- Carries 160 A from the top busbar to one pole's upper contact in a fuse switch.
- Datum: the bar's front face and upper edge. Bars are 12 to 30 mm wide.
- The contact is riveted to a flat face 29 mm in front of the bar, with two 3 mm rivets 9 mm apart, centred 17.75 below the edge. They enter from behind, 9 mm long.
- An M4 screw from the front holds that face in the plastic base, 4 below the edge. The seat's pocket is 16 wide, runs from 2.5 above the edge to 45.5 below, and ends 20 in front of the bar.
- A spring clip on the bar is held by an M4 screw 5 above the edge, 2.5 off centre. In units mounted upside down the bar runs up from 4 above this edge; the screw sits 1 below.
- In those units the middle bar, another phase, stands behind the strap, its front face in line with this bar's. It runs up from 56 below this edge, to 26 below if 30 wide. At 690 V with 8 kV surges, 8 mm of air must stay between them.
- Air up to 55 °C; 30,000 a year.

The bar lies straight behind the contact, so the strap doubles back. It runs down the pocket, turns to the rear below the contact, and climbs again to a foot against the bar. The 12 mm between the two runs lets the 9 mm rivets in from behind. The rear run stays 9 mm in front of the bars, because in units mounted upside down it crosses the middle one.

Copper of 15 × 4 mm gives 60 mm². The weakest section in the current's way is at the die's 4 mm pilot hole: (15 - 4) × 4 = 44 mm², or 3.6 A/mm². Either way up, the foot lies flat on about 11 mm of the bar's height, so even a 12 mm bar gets the whole contact.

It is pierced and bent in a progressive die, with inside bends of 4 mm, one thickness, so the copper doesn't crack. The M4 holes are tapped in the strap itself, which saves nuts in places that are hard to reach. Tin keeps the joint faces from oxidising.

The part in build123d (millimetres):

```python
"""Feed strap L1. x = 0 is its middle, y runs to the rear, z up; the bar's front face is at y = 70, its upper edge at z = 58."""

from collections import namedtuple
from build123d import *

DRAFT = 0.6
JAW_GAP = 57.5
JAW_REACH = 2.5
LYRE_WIDE = 18
JAW_START = JAW_GAP / 2
LYRE_START = JAW_START + JAW_REACH
LYRE_Z = LYRE_START + LYRE_WIDE / 2
STRAP_Y = 41
STRAP_THICK = 4
FEED_WIDE = 15
STRAP_BACK = STRAP_Y + STRAP_THICK
FIX_Z = 54
PAD_END = 60
RIVET_HOLE = 3.2
RIVETS = (-4.5, 4.5)
SCREW_D = 4
PILOT_D = 4
PILOT_Z = 29.2
BAR_Y = 70
BAR_PITCH = 60
CLAWS = (BAR_PITCH, 0, -BAR_PITCH)
CLAW_STEM = 4
HOOK_X = -2.5
HOOK_SCREW = 5
HOOK_HOLES = HOOK_SCREW - CLAW_STEM / 2  # above and below z = CLAWS[pole]: the upper hole for upright units, the lower for those mounted upside down
Strip = namedtuple("Strip", "plane path thick radius wide")
PAD_Y, RUN_Y, FOOT_Y, RISER_Z = STRAP_Y + STRAP_THICK / 2, (59, 55.5), BAR_Y - STRAP_THICK / 2, 17
FEEDS = [Strip(Plane.YZ, [(PAD_Y, PAD_END), (PAD_Y, RISER_Z), *way], STRAP_THICK, 4, FEED_WIDE) for way in (
    [(RUN_Y[0], RISER_Z), (RUN_Y[0], CLAWS[0] - 22), (FOOT_Y, CLAWS[0] - 16), (FOOT_Y, CLAWS[0] + 13)],
    [(FOOT_Y, RISER_Z), (FOOT_Y, CLAWS[1] - 14)],
    [(RUN_Y[1], RISER_Z - 4), (RUN_Y[1], CLAWS[2] + 22), (FOOT_Y, CLAWS[2] + 17), (FOOT_Y, CLAWS[2] - 14)])]
CUT = Mode.SUBTRACT
PLANES = {"x": Plane.YZ, "y": Plane.XZ, "z": Plane.XY}


def about(half, middle=0):
    return middle - half, middle + half


def pull(sketch, axis, start, end, mode=Mode.ADD, draft=DRAFT):
    """Extrudes a sketch of the other two coordinates along an axis; it narrows from start to end by the draft."""
    solid = Part([Solid.extrude_taper(face, (0, 0, abs(end - start)), draft) if draft else Solid.extrude(face, (0, 0, abs(end - start)))
                  for face in sketch.sketch_local.faces()])
    way = -1 if axis == "y" else 1
    if way * (end - start) < 0:
        solid = solid.mirror(Plane.XY)
    return add(PLANES[axis].offset(way * start) * solid, mode=mode)


def pins(places, d, axis, start, end, mode=Mode.ADD, draft=DRAFT):
    """Round bosses or cored holes."""
    with BuildSketch() as rounds:
        with Locations(*places):
            Circle(d / 2)
    return pull(rounds, axis, start, end, mode, draft)


def bent(strip):
    with BuildSketch(strip.plane) as edge:
        with BuildLine():
            FilletPolyline(*strip.path, radius=strip.radius + strip.thick / 2)
        trace(line_width=strip.thick)
    extrude(edge.sketch, strip.wide / 2, both=True)


pole = 0

with BuildPart() as strap:
    bent(FEEDS[pole])
    pins([(0, LYRE_Z + z) for z in RIVETS], RIVET_HOLE, "y", STRAP_Y, STRAP_BACK, CUT, 0)
    pins([(0, FIX_Z)], SCREW_D, "y", STRAP_Y, STRAP_BACK, CUT, 0)
    pins([(0, PILOT_Z)], PILOT_D, "y", STRAP_Y, STRAP_BACK, CUT, 0)  # the die's pilot hole, clear of both contact faces
    pins([(HOOK_X, z) for z in about(HOOK_HOLES, CLAWS[pole])], SCREW_D, "y", BAR_Y - STRAP_THICK, BAR_Y, CUT, 0)

result = strap.part
```
